Students change a walking robot's battery through its belly; this hatch closes the opening and carries the battery. All positions in mm from the body's centre, y rearward.

- Opening in the belly plate: x ±18 from y −72 to 36, then x ±27 to y 94.
- Threads for M2.5 screws in the plate: (±32.5, −58) and (±32.5, 66).
- Four other screw heads stand out of the plate, 5 mm across and 2.1 mm high, at (±26.4, −40) and (±26.4, 4). They stay in place when the hatch comes off.
- An 8 mm tool hole at (0, −82) must stay open.
- Load: a 185 g battery, pressed down lightly by foam.
- The floor is close below, so it should be shallow.
- Quantity: 1,000 a year.

Shallow and lightly loaded, the hatch can be a flat plate: 1.5 mm aluminium 5052, laser-cut. The battery adds only 0.185 × 9.81 = 1.8 N to the foam's pressure.

It measures 74 × 176 mm, with 4 mm corner radii. Front and rear it laps the opening by 5 mm, which leaves 1 mm to the tool hole. The width comes from the screws at x ±32.5, with 3 mm of metal outside their 2.9 mm holes.

The four standing screw heads would hold a plain plate 2.1 mm off the belly. They pass through 6 mm holes instead, so the hatch lies flat and the heads stand only 0.6 mm proud of it. Those screws also stay tight when the battery is changed.

CAD program (CadQuery, mm):

```python
"""Battery hatch; z = 0 is its underside. The battery lies on it; the heads of the four screws that hold the battery's clamp to the belly plate pass through it."""

import cadquery as cq

T, BEND_R = 1.5, 1.5
BEND_OUT = BEND_R + T
TAB_R = 4
M25_CLEAR = 2.9
PACK_W = 34
PACK_PLAY = 0.4
PACK_Y = -18
CLAMP_SCREW_OUT = 6
CLAMP_SCREW_PITCH = 44
HATCHWAY_FRONT = -72
BAY_BACK = 94
HATCH_W, HATCH_LAP, HATCH_SCREW_X, HATCH_SCREW_Y = 74, 5, 32.5, (-58, 66)
SCREW_HEAD_HOLE = 6
HATCH_SCREWS = [(side * HATCH_SCREW_X, y) for side in (1, -1) for y in HATCH_SCREW_Y]
CLAMP_SCREWS = [(x * (PACK_W / 2 + PACK_PLAY + BEND_OUT + CLAMP_SCREW_OUT), PACK_Y + y * CLAMP_SCREW_PITCH / 2) for x in (1, -1) for y in (1, -1)]

hatch = (
    cq.Workplane("XY")
    .center(0, (HATCHWAY_FRONT + BAY_BACK) / 2)
    .rect(HATCH_W, BAY_BACK - HATCHWAY_FRONT + 2 * HATCH_LAP)
    .extrude(T)
    .edges("|Z")
    .fillet(TAB_R)
    .faces(">Z")
    .workplane(origin=(0, 0, T))
    .pushPoints(HATCH_SCREWS)
    .hole(M25_CLEAR)
    .pushPoints(CLAMP_SCREWS)
    .hole(SCREW_HEAD_HOLE)
)

result = hatch
```
